The stage of a wafer probe station rises about 0.02 mm when air is let under it, but the rail block that guides it can't rise; a link between them must give way upward and still pass on every sideways push of the hand. From the link's centre (x along the rail, y across): the block's top measures 34 x 50 mm and has M4 threads at x ±7.5, y ±14.5, under posts 7 mm across; the stage's deck lies just above, is hollow between y ±58, and beyond that offers a flat seat 55 mm wide with M4 threads at x ±21, y ±66; cheeks close the seat at y ±75. Springs and weight hold the stage down with 360 N, the room is clean and dry, and 60 links a year are needed.

A flat leaf does what is asked: it is soft across its plane and stiff within it, and has no play and nothing to wear. Its middle is clamped to the block and its ends to the deck.

The posts hold the middle down as far as y = 14.5 + 3.5 = 18 mm, and the heads of M4 button screws, 7.6 mm across, hold the ends up from y = 66 - 3.8 = 62.2 mm. Between them the leaf comes away from block and seat as the stage rises, so 44 mm bend freely on each side. With 54 mm of width and 0.5 mm of thickness, 12EI/L³ gives 15 N/mm a side. A rise of 0.02 mm thus takes 2 x 15 x 0.02 = 0.6 N, next to nothing beside the 360 N that hold the stage down. At 2 mm thick it would be 64 times as much, about 39 N, and the air film would have to carry that on top of the 360 N.

The leaf is 146 mm long, which leaves 2 mm to each cheek. All eight holes are 4.5 mm, for M4. Stainless 304 sheet needs no coating, which would add to the thickness, and a laser cuts outline and holes in one go without a tool to pay for.

CAD program (OpenSCAD, mm):

```openscad
// Carriage leaf. Its middle is screwed to the X block, its ends to the deck: it guides the carriage, and leaves its height to the base.

$fn = 96;
eps = 0.01;

M4_CLEAR = 4.5;
BLOCK_ALONG = 7.5;
BLOCK_ACROSS = 14.5;
LEAF_W = 54;
LEAF_L = 146;
LEAF_T = 0.5;
LEAF_R = 3;
LEAF_SCREWS = [for (x = [-21, 21], y = [-66, 66]) [x, y]];
DECK_POSTS = [for (x = [-BLOCK_ALONG, BLOCK_ALONG], y = [-BLOCK_ACROSS, BLOCK_ACROSS]) [x, y]];

module block(size, r) {
    linear_extrude(size.z)
        offset(r)
            square([size.x - 2 * r, size.y - 2 * r], center = true);
}

module drill(mouths, d, depth) {
    for (mouth = mouths)
        translate([mouth.x, mouth.y, -eps])
            cylinder(d = d, h = depth + 2 * eps);
}

difference() {
    block([LEAF_W, LEAF_L, LEAF_T], LEAF_R);
    drill(concat(LEAF_SCREWS, DECK_POSTS), M4_CLEAR, LEAF_T);
}
```
